Two swinging cheeks carry a robot's hand. A body is wanted between them that holds the tool ring and hides a small fuse and wiring. Origin: the swing axis, midway across the wrist drive; z toward the tool.

- Driven cheek, inner face y = 23.5: M2.5 screws at x ±6, z 37; holes for Ø2 pins at x ±8.3, z 33.2, 2.4 deep.
- Idler cheek, inner face y = −23: the same screws. Three 1 mm wires arrive along it at x = 0.
- Tool ring: Ø34 spigot, z 34.5 to 43, shoulder at z = 43; radial M2.5 threads at z = 37, at 45, 135, 225 and 315°.
- Tool socket at −x: 9 wide, 5 high, flush with the rim.
- Fuse: Ø10.2 x 3, under the ring's Ø20 bore.
- Fixed ears beside the wrist reach 30 mm from the swing axis, within 12 mm of y = 0.
- 3 kg tool, 14 N m peak; 1,000 yearly. The shop's smallest reamer is 2 mm.

The ears set the back of the cup: it starts at z = 31, clear of their 30 mm reach, and ends at the ring's shoulder, z = 43. Within those 12 mm I mill a Ø42 cup with a Ø34 bore from 6061-T6. The floor is 1.5 mm thick, and the fuse fits on it, under the ring's bore.

The 4 mm wall takes countersunk radial screws, so no head stands out. Two flats, 21 mm wide, grow from the cup to meet the cheeks. They also give the cheek screws enough metal outside the bore. Only the driven side gets pins, as all torque comes from there. At 2 mm they are bonded into their holes, since a press fit would need a reamer below 2 mm in diameter.

A 9 x 5 mm notch in the rim holds the socket. A slot in the back, under the idler cheek, lets the wires in.

Bore, notch and outline come from one side, then the wire slot. The radial holes are drilled in a jig.

The part in CadQuery (millimetres):

```python
"""Flange cup."""

import math
import cadquery as cq

CUP_RIM = 43
LEAD_IN = 0.3
RUNNING_GAP = 0.5
BOND = 0.02
M, PITCH, CLEARANCE, SINK = 2.5, 0.45, 2.9, 5.7
COVER_SCREW_ANGLES = (45, 135, 225, 315)
TOOL_WIRE_WAY = 4.2
IDLER_CHEEK = (13.5, 10.5)
CUP_D, CUP_BORE, CUP_BACK, CUP_FLOOR, CHEEK_SCREW_X, CUP_SCREW_Z, TOOL_NOTCH = 42, 34, 31, 1.5, 6, 37, (9, 5)
LENGTH, NOSE = 45, 1
DRIVE_CHEEK_Y, IDLER_CHEEK_Y = LENGTH / 2 + NOSE, LENGTH / 2 + RUNNING_GAP
LEFT, RIGHT = 1, -1  # the driven side, +y, and the idler side
POINT = math.tan(math.radians(20))


def polar(r, angle):
    return r * math.cos(math.radians(angle)), r * math.sin(math.radians(angle))


def on_side(hand, y, x, z):
    return [cq.Plane((dx, hand * y, z), (0, 0, 1), (0, hand, 0)) for dx in (-x, x)]


def pierce(body, profile, places):
    """Cut a turned hole, given by its corners (r, z), at each place; it runs along -z."""
    tool = cq.Workplane("XZ").polyline(profile).close().revolve(360, (0, 0), (0, 1)).val()
    for place in places:
        body = body.cut(cq.Workplane(obj=tool.moved(cq.Location(place))))
    return body


def tapped(depth):
    r, core = M / 2, (M - PITCH) / 2
    end = depth + 1.5 * PITCH
    return [(0, 0), (r, 0), (r, -depth), (core, -depth), (core, -end), (0, -end - core * POINT)]


wide, deep = TOOL_NOTCH
height = CUP_RIM - CUP_BACK

cheeks = (
    cq.Workplane("XY", origin=(0, (DRIVE_CHEEK_Y - IDLER_CHEEK_Y) / 2, CUP_BACK))
    .rect(2 * IDLER_CHEEK[1], DRIVE_CHEEK_Y + IDLER_CHEEK_Y)
    .extrude(height)
    .edges("|Z")
    .fillet(0.5)
)
cup = (
    cq.Workplane("XY", origin=(0, 0, CUP_BACK))
    .circle(CUP_D / 2)
    .extrude(height)
    .union(cheeks)
    .edges("|Z")
    .filter(lambda e: abs(abs(e.Center().x) - IDLER_CHEEK[1]) < 1e-3 and abs(e.Center().y) < CUP_D / 2)
    .fillet(3.2)
)

notch = cq.Workplane("XY", origin=(-CUP_D / 2, 0, CUP_RIM - deep)).rect(CUP_D, wide).extrude(deep)
wire_way = (
    cq.Workplane("XY", origin=(0, -IDLER_CHEEK_Y, CUP_BACK))
    .slot2D(22, TOOL_WIRE_WAY, 90)
    .extrude(CUP_FLOOR + 1.9)
)
cup = cup.cut(notch).cut(wire_way)

# An H7 bore with its lead-in
r, depth = CUP_BORE / 2, height - CUP_FLOOR
seat = [(0, 1), (r + LEAD_IN, 1), (r + LEAD_IN, 0), (r, -LEAD_IN), (r, -depth), (0, -depth)]
cup = pierce(cup, seat, [cq.Plane((0, 0, CUP_RIM), (1, 0, 0), (0, 0, 1))])

# Countersunk cup screws
r, grip = CLEARANCE / 2, (CUP_D - CUP_BORE) / 2
heads = [(0, 1), (SINK / 2, 1), (SINK / 2, 0), (r, r - SINK / 2), (r, -grip), (0, -grip)]
cup = pierce(cup, heads, [
    cq.Plane((*polar(CUP_D / 2 - 0.25, a), CUP_SCREW_Z), (0, 0, 1), (*polar(1, a), 0))
    for a in COVER_SCREW_ANGLES
])

# Dowels 2x6, standing out by 2.2
r, depth = (2 + BOND) / 2, 6 - 2.2 + 0.2 + 0.6
dowel = [(0, 0), (r, 0), (r, -depth), (0, -depth - r * POINT)]
cup = pierce(cup, dowel, on_side(LEFT, DRIVE_CHEEK_Y, IDLER_CHEEK[1] - 2.2, CUP_BACK + 2.2))

# Cheek screws
cup = pierce(cup, tapped(4.7), on_side(LEFT, DRIVE_CHEEK_Y, CHEEK_SCREW_X, CUP_SCREW_Z))
cup = pierce(cup, tapped(4.2), on_side(RIGHT, IDLER_CHEEK_Y, CHEEK_SCREW_X, CUP_SCREW_Z))

result = cup
```
